Behind the bezel of a small panel meter we need a window that closes the sight opening. The digits are blue LEDs; lit bars should stand out, and unlit ones should fade into the background.

Taking the meter's centre as datum: the opening is 37 x 18.5 mm. The flat frame around it, seen from behind, is 42.4 x 23.4 mm, but four ledges near the corners leave only 40 mm between them lengthwise. The display's face lies 1.0 mm behind the frame and must not be touched.

The window goes in from the back by hand, and nothing else holds it. It may be pressed with a finger from the front, and it is wiped clean. The meter works indoors. We build 10,000 a year.

A blue-tinted film passes the digits' own colour and darkens the rest, so the unlit bars fade. I choose polycarbonate, which is tough enough for fingers, and make it 1 mm thick.

A 0.5 mm film would leave 0.5 mm clear in front of the display. That is enough at rest, but not under a firm finger. For 20 N at the middle, the plate formula with clamped edges gives 0.079 x 20 x 18.5² / (2300 x 0.5³) = 1.9 mm. Stretching in the film brings this down to roughly 0.7 mm, so a film that thin still touches the display. At 1 mm the film fills the whole space, so I ask the meter housing's designer to set the display 1 mm further back, to 2.0 mm behind the frame. The ledges that carry its board grow by 1 mm, and the board's latches move with them. The socket on the back of that board still clears the main board by 2.1 mm. The same push then bows the film by 0.18 x 20 x 18.5² / (2300 x 1³) = 0.54 mm even if its edges turn freely, with 1.0 mm clear.

The film is 39.6 x 22.8 mm. It drops between the ledges with 0.2 mm to spare at each end and has 0.3 mm above and below. It overlaps the opening by 1.3 mm at the ends and 2.1 mm along the long sides, which is room for a printed border of adhesive that stays out of sight.

The outline is a plain rectangle with 1 mm corners, so a steel-rule die cuts it in one stroke.

CAD program (FreeCAD, mm):

```python
"""Window."""

import FreeCAD as App
import Part
from FreeCAD import Vector

WINDOW = (39.6, 22.8, 1)  # stiff enough for a finger, with the display 2 mm behind the frame
WINDOW_R = 1

length, width, thickness = WINDOW
box = Part.makeBox(length, width, thickness, Vector(-length / 2, -width / 2, 0))
upright = [
    e for e in box.Edges
    if abs(e.Vertexes[0].Z - e.Vertexes[-1].Z) > thickness / 2
]
result = box.makeFillet(WINDOW_R, upright)

Part.show(result)
```
